Leaves and at least 5 m³ of pool water an hour must be lifted through a 93 mm upright bore by this part, which turns clockwise, seen from above, at 800 rpm on 0.08 N m. It is driven only by friction: two 17 mm steel discs on a 5 mm shaft squeeze it with 80 N, 2.5 mm apart, and must slip at about 0.3 N m when a stick jams it. Measured from the lower disc's underside, a fixed 17 mm seal boss ends 0.9 mm below and the gear dome's roof lies 14.7 mm below; a domed nose cap, 28.5 mm across, sits 7 mm above, with two 4 mm wide hooks that catch under the gripped web at 11 mm radius. Chlorine and sun reach it; 30,000 a year.

Leaves need wide gaps, so there are only two blades. They reach 87 mm across and leave about 3 mm to the bore. Pitch grows from 44 mm at the hub to 108 mm at the tip. At 800 rpm that sweeps some 20 m³/h without slip, four times the need.

Glass-filled PP resists pool chemicals and keeps the blades stiff at about 2 mm thick (2.2 mm measured upright). It must be a UV-stabilised grade, as plain PP grows brittle in the sun. Each blade spans 122 degrees at the hub and 64 at the tip. The two don't overlap in plan, so the mould opens straight, without slides.

The discs touch only two raised rings, between 6.5 and 8.5 mm radius. This fixes the friction radius at 7.5 mm: with a friction of 0.25 the clutch slips at 0.25 × 80 × 2 × 0.0075 = 0.3 N m. The bore is plain and 5.1 mm wide, so the shaft can turn inside it.

The hub's skirt hangs down round the seal boss and keeps leaves away from the seals. Its foot stops 1.9 mm above the gear dome's roof, so it only hinders hair, which can still slip in and wind round the shaft: check for it whenever the propeller is off. Two slots in the web let the cap's hooks through.

CAD program (CadQuery, mm):

```python
"""Propeller."""

from math import cos, radians, sin, tan
import cadquery as cq

LONG_DRAFT = 0.6
SHUT_DRAFT = 3
GAP = 0.3  # running and fitting play between mouldings
LEAD_IN = 0.4
HOOK_W = 4
SHAFT_D = 5
DISC_T = 1
RING_R = (6.5, 8.5)
RING_H = 0.2
WEB_T = 2.5
HUB_R = 14.25
HUB_T = 2
HUB_FOOT = -12.8
HUB_TOP = 7
BLADES, BLADE_R, BLADE_T = 2, 43.5, 2.2
BLADE_TOP, BLADE_PITCH = (4.8, 13.8), (44, 108)  # upper edge and pitch, at the hub and at the tip
BLADE_TIP_SPAN, BLADE_MID, BLADE_ROOT_SPAN = 64, (30, 90), 122


def slope(angle):
    return tan(radians(angle))


def polar(r, angle):
    return (r * cos(radians(angle)), r * sin(radians(angle)))


def turned(profile):
    """A round body about Z from its (radius, height) profile."""
    return cq.Workplane("XZ").polyline(profile).close().revolve(360, (0, 0, 0), (0, 1, 0))


def peg(d, start, end, draft=0.0):
    """A round along Z of diameter d at start, which narrows toward end."""
    return turned([(0, start), (d / 2, start), (d / 2 - abs(end - start) * slope(draft), end), (0, end)])


def socket(d, mouth, floor):
    """A hole along Z with a lead-in at its mouth."""
    way = 1 if floor > mouth else -1
    return turned([(0, mouth), (d / 2 + LEAD_IN, mouth), (d / 2, mouth + way * LEAD_IN), (d / 2, floor), (0, floor)])


def blade_z(r, angle):
    """The middle surface of a blade, at an angle ahead of its upper edge."""
    share = (r - HUB_R) / (BLADE_R - HUB_R)
    top, pitch = (a + (b - a) * share for a, b in (BLADE_TOP, BLADE_PITCH))
    return top - pitch * angle / 360


def blade_sheet(below, above, inner, outer, spare):
    """A right-hand screw surface, thickened between two heights over the blade's middle."""
    sections = []
    for k in range(9):
        angle = -spare + (BLADE_ROOT_SPAN + 2 * spare) * k / 8
        corners = [
            (*polar(r, -angle), blade_z(r, angle) + rise)
            for r, rise in ((inner, below), (outer, below), (outer, above), (inner, above))
        ]
        sections.append(cq.Wire.makePolygon(corners, close=True))
    return cq.Workplane(obj=cq.Solid.makeLoft(sections))


def under_blade(outer):
    """The room below a blade; it widens downward past the blade's upper edge."""
    inner, depth = HUB_R - HUB_T + 0.4, 40
    sections = []
    for r in (inner + 0.1, outer - 0.5):
        top = blade_z(r, 0)
        corners = [(r, 0, top), (r, -1, top - depth), (r, depth * slope(SHUT_DRAFT), top - depth)]
        sections.append(cq.Wire.makePolygon(corners, close=True))
    wedge = cq.Workplane(obj=cq.Solid.makeLoft(sections, True))
    return blade_sheet(-depth, 0, inner, outer, 0).union(wedge)


def blade():
    root = HUB_R - 1
    tip = polar(BLADE_R, -BLADE_TIP_SPAN)
    return (
        cq.Workplane("XY", origin=(0, 0, -40))
        .moveTo(*polar(root, 0))
        .lineTo(*polar(BLADE_R, 0))
        .threePointArc(polar(BLADE_R, -BLADE_TIP_SPAN / 2), tip)
        .threePointArc(polar(BLADE_MID[0], -BLADE_MID[1]), polar(root, -BLADE_ROOT_SPAN))
        .threePointArc(polar(root, -BLADE_ROOT_SPAN / 2), polar(root, 0))
        .close()
        .extrude(80)
        .edges(cq.selectors.NearestToPointSelector((BLADE_R, 0, 0)))
        .fillet(2.5)
        .edges(cq.selectors.NearestToPointSelector((*tip, 0)))
        .fillet(10)
        .intersect(blade_sheet(-BLADE_T / 2, BLADE_T / 2, root - 1, BLADE_R + 2, 5))
    )


HOOK_R = HUB_R - HUB_T - 1.2
WEB_UNDER, WEB_TOP = DISC_T + RING_H, DISC_T + WEB_T - RING_H


def make_propeller():
    """It turns clockwise, seen from above."""
    inner = HUB_R - HUB_T
    turns = [360 * k / BLADES for k in range(BLADES)]
    part = turned([
        (0, WEB_UNDER),
        (inner, WEB_UNDER),
        (inner + 0.25, HUB_FOOT),
        (HUB_R + 0.25, HUB_FOOT),
        (HUB_R, HUB_TOP),
        (inner + 0.1, HUB_TOP),
        (inner, WEB_TOP),
        (0, WEB_TOP),
    ])

    # under each blade the hub's draft runs the other way
    room = under_blade(HUB_R + 2).cut(peg(2 * HUB_R, HUB_TOP, HUB_FOOT - 1, LONG_DRAFT))
    for turn in turns:
        part = part.cut(room.rotate((0, 0, 0), (0, 0, 1), turn))

    one_blade = blade()
    for turn in turns:
        part = part.union(one_blade.rotate((0, 0, 0), (0, 0, 1), turn))

    # friction rings, a plain bore, and slots for the nose cap's hooks
    rings = cq.Workplane("XY", origin=(0, 0, DISC_T)).circle(RING_R[1]).circle(RING_R[0]).extrude(WEB_T)
    slots = (
        cq.Workplane("XY", origin=(0, 0, WEB_UNDER))
        .rarray(2 * (HOOK_R - 1), 1, 2, 1)
        .rect(2.1, HOOK_W + 2 * GAP)
        .extrude(WEB_TOP - WEB_UNDER)
    )
    return part.union(rings).cut(socket(SHAFT_D + 0.1, WEB_UNDER, WEB_TOP)).cut(slots)


result = make_propeller()
```
